One elastic part should return all keys of a toy's handset and close their seven contacts. We need 100,000 a year.

Datum: the circuit board's contact face; x along, y up from the handset's centre.

- Contacts at (±6.5, 8.5), (0, 0.5), (-26, 12.1), (-26, 2.9), (21.4, 6) and (30.6, 6). Each is closed by a bought conductive pill, 3 x 0.5 mm, that this part carries 0.7 mm above the board.
- Keys and rockers have their undersides at 3.2 mm, and should be pushed up lightly at rest. They are hollow: each key has a 3 mm hole in the middle of its underside, and each rocker a slot, 12 by 3 mm, that runs over both its contacts.
- The rockers' feet, 1.6 mm, stand on the board at (-28.35, 7.5), (-23.65, 7.5), (26, 3.65) and (26, 8.35).
- Locating pegs of 1.8 mm at (±16, 13).
- Solder joints at (±17, -1.5) and a small lamp at (0, 8.5) need room.

Available area: x ±39.5, y -4 to 17.5, except at two screw bosses at (±35, 13). These are 4.8 mm across, each with a rib 1.2 mm wide from y 9.3 to 16.7. Thumbs press hard, and the feel should be springy.

Seven separate springs and contacts would be slow to assemble, so this is a single silicone pressing, moulded directly onto the seven pills. Silicone keeps its spring over many presses.

A sheet 0.8 mm thick, 64 by 20.8 mm, lies flat on the board and joins the domes. The foot of the outermost dome overhangs its end by 2.3 mm, to x 34.3, and stays 1.3 mm clear of the nearest boss's rib. Each dome has a conical skin, 0.7 to 0.85 mm thick, that gives way under the thumb. Its solid middle is 4.6 mm across at the top, where keys and rockers bear on the rim round their hollows, and 3 mm at the pill. It leads the force inward and down to the pill, so a hard press ends on the board and doesn't overstretch the skin.

A press takes away about a third of the room under the dome. If the foot were a closed ring on the board, the air would have no way out, and the key would go down stiffly and come back slowly. So each dome has a groove in the underside, 1 mm wide and 0.3 mm deep, to the nearest hole for the lamp or a rocker's foot.

The dome tops are moulded to 3.4 mm. The keys, at 3.2 mm, press them in by 0.2 mm, which takes up the play and stops rattling.

Two 1.9 mm holes fit the pegs and keep every pill over its contact. Holes of 2.6 mm let the rockers' feet reach the board, so that a rocker tilts and does not sink. Wider ones clear the lamp (4.4 mm) and the solder joints (2.8 mm).

The part in CadQuery (millimetres):

```python
"""Key mat. Seven springy domes over the board's contacts, as moulded: keys and rockers press them in a little.
The board's contact face is at z = 0.4 here."""

import math
import cadquery as cq

SIDES = (1, -1)  # right, left, as seen from the thumbs' side
KEYS = [(-6.5, 8.5), (6.5, 8.5), (0, 0.5)]
LAMP = (0, 8.5)
ROCKERS = [((-26, 7.5), 90), ((26, 6), 0)]
ROCKER_ARM, KEY_Z, KEY_TRAVEL, PAD_Z, MAT_T, DOME_PRESS = 4.6, 3.6, 0.7, 0.4, 0.8, 0.2
MAT_PEGS = [(s * 16, 13) for s in SIDES]
PAD_Y = (-4, 17.5)
SUPPLY_PAD = (17, -1.5)
PILL_D, PILL_T = 3, 0.5
GROOVE_W, GROOVE_H = 1, 0.3  # the domes breathe through these


def both(x, y):
    return [(s * x, y) for s in SIDES]


def holes(places, d):
    """Round cutters, d across, through the mat's thickness."""
    return cq.Workplane("XY", origin=(0, 0, PAD_Z)).pushPoints(places).circle(d / 2).extrude(MAT_T)


def place(frame, x, y):
    """Where a point of a rocker's frame lies on the mat."""
    return (frame * cq.Location((x, y, 0))).toTuple()[0][:2]


ROCKER_FRAMES = [cq.Location((*at, KEY_Z)) * cq.Location((0, 0, 0), (0, 0, turn)) for at, turn in ROCKERS]
DOMES = KEYS + [place(frame, s * ROCKER_ARM, 0) for frame in ROCKER_FRAMES for s in SIDES]
ROCKER_FEET = [(0, s * 2.35) for s in SIDES]
ROCKER_HOLES = [place(frame, *foot) for frame in ROCKER_FRAMES for foot in ROCKER_FEET]
AIR_HOLES = [LAMP] + ROCKER_HOLES
PILL_Z = PAD_Z + KEY_TRAVEL

y0, y1 = PAD_Y[0] + 0.2, PAD_Y[1] - 0.5
mat = (
    cq.Workplane("XY", origin=(0, (y0 + y1) / 2, PAD_Z))
    .box(64, y1 - y0, MAT_T, centered=(True, True, False))
    .edges("|Z")
    .fillet(2)
    .cut(holes([LAMP], 4.4))
    .cut(holes(MAT_PEGS, 1.9))
    .cut(holes(both(*SUPPLY_PAD), 2.8))  # room for solder joints
    .cut(holes(DOMES, 7))
)

# its tip is moulded onto a carbon pill
dome_skin = (
    cq.Workplane("XZ")
    .polyline([
        (0, PILL_Z + PILL_T),
        (PILL_D / 2, PILL_Z + PILL_T),
        (PILL_D / 2, KEY_Z - 1.3),
        (2.8, PAD_Z + 0.7),
        (2.8, PAD_Z),
        (3.7, PAD_Z),
        (3.7, PAD_Z + MAT_T),
        (2.3, KEY_Z - 0.9),
        (2.3, KEY_Z + DOME_PRESS),
        (0, KEY_Z + DOME_PRESS),
    ])
    .close()
    .revolve(360, (0, 0, 0), (0, 1, 0))
)
for x, y in DOMES:
    mat = mat.union(dome_skin.translate((x, y, 0)))

mat = mat.cut(holes(ROCKER_HOLES, 2.6))

for x, y in DOMES:  # a groove in the underside lets each dome's air out to the nearest hole
    far, (u, v) = min((math.dist(hole, (x, y)), hole) for hole in AIR_HOLES)
    groove = cq.Workplane(cq.Plane((x, y, PAD_Z), (u - x, v - y, 0), (0, 0, 1))).box(
        far, GROOVE_W, GROOVE_H, centered=(False, True, False)
    )
    mat = mat.cut(groove)

result = mat
```
